A servo sits inside a thin tail panel and works its control surface. This rib holds it. Origin on the servo's output axis, x aft, y up, in mm.
- Panel: symmetric section, chord 138, 12.5 per cent thick; its leading edge is at x −49 and its chord plane at y 5. Skins 0.4.
- A strip inside the leading edge reaches back to x −41. A web closes the panel at x 42.
- Spar Ø10 at x −24, y 5; it must be free to slide.
- Servo body: 35.5 × 15, from x −8 to 27.5. M2.5 screws at x −11.5 and 31.
- The lower skin is open here, and the servo comes out that way. A fairing below leaves room down to y −11.
- Servo torque: 2.4 N·m at stall, on a 19 mm arm that points down; its push rod runs aft.
- 120 a year.

The servo is nearly as tall as the panel is thick, so the rib has little material left round it. That rules out plywood: under the servo's window only a strip 2.8 mm high remains. In 3 mm 6061-T6 it holds, and the plate takes M2.5 threads of almost seven turns, so no nuts have to be reached inside the panel. At stall the two screws, 42.5 mm apart, share 2.4 N·m as 56 N each, up and down. The push rod's force, 2.4 N·m / 19 mm = 126 N, adds 63 N each along the chord. Together that is 85 N a screw in the plate's plane, or 85 / (2.5 × 3) = 11 N/mm² on the wall of its hole, which 6061-T6 bears easily.

The profile follows the section, except round the servo. There it drops to y −10.5, through the open lower skin and into the fairing's room. Only the upper skin is glued to it at that place.

The window has 0.2 mm of play a side. The spar's hole is 10.3 mm, so the spar can slide. The rib is cut by laser and then tapped in a drill jig.

CAD program (CadQuery, mm):

```python
"""Ruddervator servo rib."""

import math
import cadquery as cq

BOND = 0.15  # glue line
RIB_PLY = 3
SKIN = 0.4

# The tail panel: Y runs aft from the leading edge, Z is square to the chord
CHORD = 138
THICKNESS = 0.125  # share of the chord, NACA four-digit section
FLAP_CHORD = 38
FLAP_NOSE = 4.9  # the radius of the flap's nose
SERVO = (51, 5)  # its axis ahead of and below the hinge
LAP = 0.06  # share of the chord that the strip inside the leading edge reaches back

TAIL_SPAR = (25, 0, 10)
SERVO_L = 35.5
SERVO_W = 15
SERVO_AXIS = 8
SERVO_PITCH = 42.5
SERVO_RIB_T = 3


def aerofoil(u):
    """Y and the height from the chord plane; u runs from the trailing edge (-1) to the leading edge (0). The trailing edge is as thick as two skins."""
    s = u * u
    half = 5 * THICKNESS * CHORD * (-0.2969 * u - 0.126 * s - 0.3516 * s ** 2 + 0.2843 * s ** 3 - 0.1036 * s ** 4)
    return complex(CHORD * s, half + (SKIN + 0.06) * s)


def inset(u, depth):
    """The point that lies depth under the skin, square to it. Points of sections are complex numbers."""
    along = aerofoil(u + 1e-4) - aerofoil(u - 1e-4)
    return aerofoil(u) + 1j * along / abs(along) * depth


def solve(f, low, high):
    """Where f changes its sign between low and high."""
    for _ in range(36):
        middle = (low + high) / 2
        low, high = (middle, high) if (f(middle) > 0) == (f(low) > 0) else (low, middle)
    return low


def rib_outline(first, last, depth=SKIN + BOND, steps=24):
    """The rib's section as a flat piece, from Y = first to Y = last."""
    start = solve(lambda u: inset(u, depth).real - last, -1.05, 0)
    run = [inset(start * (1 - k / steps), depth) for k in range(steps + 1)]
    top = [(p.real, p.imag) for p in run[:-1]] + [(run[-1].real, 0)]
    bottom = [(y, -z) for y, z in reversed(top)]
    parameters = list(range(steps + 1))
    section = (
        cq.Workplane("XY")
        .workplane(offset=-SERVO_RIB_T / 2)
        .moveTo(*top[0])
        .spline(top[1:], parameters=parameters, includeCurrent=True)
        .spline(bottom[1:], parameters=parameters, includeCurrent=True)
        .close()
        .extrude(SERVO_RIB_T)
    )
    # its nose is cut off behind the leading edge's strip
    return section.cut(cq.Workplane("XY").box(2 * first, 60, 2 * SERVO_RIB_T))


SERVO_MIDDLE = SERVO_L / 2 - SERVO_AXIS
SERVO_HOLES = [(SERVO_MIDDLE + k * SERVO_PITCH / 2, 0) for k in (-1, 1)]

hinge_y = CHORD - FLAP_CHORD
cove_y = hinge_y - FLAP_NOSE - 1 - RIB_PLY - 2 * BOND  # the front of the web that closes the flap's bay
ahead, below = SERVO
axis_y, axis_z = hinge_y - ahead, -below

rib = rib_outline(LAP * CHORD + 2, cove_y - 0.5).translate((-axis_y, -axis_z, 0))

# it stands out of the skin, under the fairing
x0, x1, y0, y1 = -15.5, 34.5, -SERVO_W / 2 - 3, 4
mount = (
    cq.Workplane("XY")
    .box(x1 - x0, y1 - y0, SERVO_RIB_T)
    .edges("|Z")
    .fillet(3)
    .translate(((x0 + x1) / 2, (y0 + y1) / 2, 0))
)

spar_seat = (
    cq.Workplane("XY")
    .center(TAIL_SPAR[0] - axis_y, TAIL_SPAR[1] - axis_z)
    .circle(TAIL_SPAR[2] / 2 + BOND)
    .extrude(SERVO_RIB_T, both=True)
)

# The window and the two M2.5 holes that take a servo, round its axis
window = (
    cq.Workplane("XY")
    .center(SERVO_MIDDLE, 0)
    .rect(SERVO_L + 0.4, SERVO_W + 0.4)
    .extrude(SERVO_RIB_T, both=True)
)
screws = cq.Workplane("XY").pushPoints(SERVO_HOLES).circle(2.5 / 2).extrude(SERVO_RIB_T, both=True)

result = rib.union(mount).cut(spar_seat).cut(window).cut(screws)
```
